The backrest frame of a folding wheelchair has two steel uprights that turn on a common hinge axis. This member joins them near the hinge and carries the crank by which a push rod folds the back.

- Uprights: inner faces 150 mm apart, 25 mm deep fore and aft
- The member's middle lies 44 mm above the hinge axis
- The crank hangs from its underside, 10 mm left of the middle; its pin is 27 mm below the hinge axis and is pushed fore and aft with up to 1 kN
- Adhesive clamps hold four thin cables on the rear face
- One a chair, 2,000 a year

The crank's pin lies 71 mm below this member, so 1 kN twists it with 71 N m. It hangs 10 mm left of the middle, so the shorter half carries about 40 N m to its upright and the longer one about 31 N m.

A solid flat bar of S355, 25 × 12 mm, takes the larger of these at about 45 MPa of shear. It can be welded to the steel uprights and the crank without preparation. The 25 mm lies fore and aft, so both ends cover the full depth of the uprights and the crank gets a weld as long as the bar is deep. The 12 mm stands upright and gives the cable clamps a flat rear face.

The bar is sawn square to 150 mm and has no holes. It also sets the distance between the uprights while the frame is welded.

CAD program (OpenSCAD, mm):

```openscad
// Back tie. X runs across the chair, Y fore and aft, Z up the back; the origin is the bar's middle, 44 mm above the hinge axis.

$fn = 96;

UPRIGHT = [25, 12];
UPRIGHT_IN = 75;

// A length of bar [w, h] along X.
module length(section, x0, x1) {
    translate([x0, -section[0] / 2, -section[1] / 2])
        cube([x1 - x0, section[0], section[1]]);
}

length(UPRIGHT, -UPRIGHT_IN, UPRIGHT_IN);
```
